Each side of a press robot's forearm has a long opening with a belt drive behind it. One cover should fit both sides; the second is turned half round the forearm's length, which swaps top and bottom.

Measure from the wrist's bend axis and from the forearm's mid-plane. The sealing face lies 74 out. It is 96 high, ends in a half circle about the bend axis and runs 415 back, narrowing to 80 high over the last 70. A gasket takes up 0.8. M4 threads lie 30, 145, 265 and 380 behind the axis, each 41 above and below the middle, and one lies 46 ahead, in a lug of 10 diameter. Pulleys of 37 diameter, with their screws, reach 84.2 out. The forearm gets knocked against press frames. IP40. We need 800 a year.

Knocks against press frames rule out a thin sheet or plastic shell, so the cover is cast in A356 with walls of about 4 mm. The outside bends inwards 79 out. If the hollow's side bent there too, the wall would thin to 2.9 mm along the sides and nose and to 2.2 mm at the rear, which is too thin for sand casting and for knocks. The hollow therefore bends at 76.7 out, which leaves 4 mm at the rear and more at the sides. Sand casting suits 800 a year, and a single core forms the hollow.

The top stands 90 out. Its inside at 86 clears the pulley screws by 1.8 mm. From the rim the sides slope inwards, so a glancing blow slides off. The outline stays 1 mm inside the forearm's edge at the sides and nose, which hides small casting differences. Only the ear at the nose reaches past that edge, and 0.2 mm over its lug.

Top and bottom are mirror images, screws included, and that lets one pattern serve both sides.

The eight screws along the sides stand in solid bosses, and the ninth in an ear at the nose. Every head is sunk until 3 mm of metal is left under it, so a short M4 × 10 screw does and the heads stay 10 mm below the top. The slope is lower there, however: cap heads, 4 mm high, would stand about 1 mm out of it, over 2 mm at the rear pair, and 2 mm above the ear, where a press frame could catch them. The screws therefore have button heads, 2.2 mm high, which stand out by about 0.5 mm at most. Only the gasket face is milled; the screw holes are sunk from outside.

The model, in build123d:

```python
"""Side cover. x points out from the forearm's mid-plane and -y ahead; the wrist's bend axis lies at y = -765, z = 0."""

import functools
import math
from collections import namedtuple
from build123d import *

FOREARM_LENGTH = 765
CUT = Mode.SUBTRACT


def right(x, y=0, z=0):
    return Plane((x, y, z), (0, 1, 0), (1, 0, 0))


def outline(points, plane=Plane.XY):
    """A flat face through points (u, v); a third number rounds that corner."""
    with BuildSketch(mode=Mode.PRIVATE) as sketch:
        Polygon(*[p[:2] for p in points], align=None)
        for u, v, *radius in points:
            if radius:
                fillet(sketch.vertices().sort_by_distance((u, v, 0))[0], radius[0])
    return plane * sketch.sketch.face()


def turn(profile, plane=Plane.XY, mode=Mode.ADD):
    """Revolves a profile of (radius, height) about the plane's normal."""
    section = outline(profile, Plane(plane.origin, plane.x_dir, -plane.y_dir))
    revolve(section, Axis(plane.origin, plane.z_dir), mode=mode)


def blend(sections, ruled=False, mode=Mode.ADD):
    add(Solid.make_loft([s.outer_wire() if isinstance(s, Face) else s for s in sections], ruled), mode=mode)


def chain(runs, place):
    """A closed wire of lines (two points), arcs ("arc" and three points) and splines; place(u, v) puts a point in space."""
    edges = []
    for run in runs:
        points = [Vector(*place(*p)) for p in run if p != "arc"]
        edges.append(Edge.make_three_point_arc(*points) if run[0] == "arc" else Edge.make_spline(points) if len(points) > 2 else Edge.make_line(*points))
    return Wire(edges)


PITCH = {3: 0.5, 4: 0.7, 5: 0.8, 6: 1, 8: 1.25, 10: 1.5, 12: 1.75, 16: 1.5, 20: 1.5, 32: 1.5}
CLEAR = {3: 3.4, 4: 4.5, 5: 5.5, 6: 6.6, 8: 9, 10: 11, 16: 18}
POINT = math.tan(math.radians(20))  # cone of a 140 degree drill
Holes = namedtuple("Holes", "plane spots d depth kind through sink", defaults=("plain", True, None))  # sink: a counterbore (d, depth)


def passing(plane, spots, m, depth, sink=None):
    return Holes(plane, spots, CLEAR[m], depth, sink=sink)


def pilot_drill(holes):
    """Diameter and full depth of the drill that goes first."""
    if holes.kind == "tapped":
        return round(holes.d - PITCH[holes.d] + 0.001, 1), holes.depth + 2 * PITCH[holes.d]
    return (holes.d - 0.2, holes.depth + 1) if holes.kind == "reamed" else (holes.d, holes.depth)


def drill(*patterns):
    for holes in patterns:
        r, (d, deep) = holes.d / 2, pilot_drill(holes)
        mouth = [(holes.sink[0] / 2, 0.2), (holes.sink[0] / 2, -holes.sink[1]), (r, -holes.sink[1])] if holes.sink else [(r, 0.2)]
        floor = [(r, -holes.depth - 0.2), (0, -holes.depth - 0.2)] if holes.through else [(r, -holes.depth), (d / 2, -holes.depth), (d / 2, -deep), (0, -deep - POINT * d / 2)]
        with BuildPart(mode=Mode.PRIVATE) as hole:
            turn([(0, 0.2), *mouth, *floor])
        add([holes.plane.location * Pos(*spot) * hole.part for spot in holes.spots], mode=CUT)


FORE_H = 96
FORE_SIDE = 74
COVER_REAR, COVER_TOP = 350, 90
GASKET_GAP = 0.8
COVER_FACE = FORE_SIDE + GASKET_GAP
NUB_AT = 46  # nose screw, ahead of the bend axis


def stadium(plane, inset=0, rear=0):
    """The outline of a side cover."""
    r, end = FORE_H / 2 - inset, -COVER_REAR - rear
    a, b = (-FOREARM_LENGTH, r), (-FOREARM_LENGTH, -r)
    c, d, e, f = (-420, -r), (end, -r + 8), (end, r - 8), (-420, r)
    runs = [["arc", a, (-FOREARM_LENGTH - r, 0), b], [b, c], ["arc", c, ((end - 420) / 2, -r + 2), d], [d, e], ["arc", e, ((end - 420) / 2, r - 2), f], [f, a]]
    return chain(runs, lambda y, z: plane.from_local_coords((y, z)))


@functools.cache
def cover_skin(wall=0, past=0):
    # The hollow bends inwards lower than the outside, which keeps the wall at 4 or more
    rows = [(COVER_FACE - past, 0, 0), (FORE_SIDE + (2.7 if past else 5), 0.3 if past else 0.8, 0.5 if past else 2), (COVER_TOP - 3, 11, 13), (COVER_TOP, 19, 24)]
    with BuildPart() as skin:
        blend([stadium(right(x - (wall if k > 1 else 0)), 1 + inset + wall * (1.3 if k < 2 else 0.6), rear + wall * 1.3) for k, (x, inset, rear) in enumerate(rows)], ruled=True)
    return skin.part


COVER_SCREWS = [(-h, z) for h in (735, 620, 500, 385) for z in (-41, 41)] + [(-FOREARM_LENGTH - NUB_AT, 0)]
COVER_WALL, COVER_EAR = 4, 3
COVER_HOLES = passing(right(COVER_TOP), COVER_SCREWS, 4, COVER_TOP - COVER_FACE, (8, COVER_TOP - COVER_FACE - COVER_EAR))  # for button heads; cap heads would stand out of the slope


def cover_outside():
    with BuildPart() as cover:
        add(cover_skin())
        turn([(0, COVER_FACE), (5.2, COVER_FACE), (5, COVER_FACE + COVER_EAR + 2), (0, COVER_FACE + COVER_EAR + 2)], right(0, *COVER_SCREWS[-1]))
    return cover.part


def cover_room(past=1):
    with BuildPart() as room:
        add(cover_skin(COVER_WALL, past))
        for y, z in COVER_SCREWS:
            turn([(0, COVER_FACE - 5), (7, COVER_FACE - 5), (7.6, COVER_TOP), (0, COVER_TOP)], right(0, y, z), CUT)
    return room.part


with BuildPart() as cover:
    add(cover_outside())
    add(cover_room(), mode=CUT)
    drill(COVER_HOLES)

result = cover.part
```
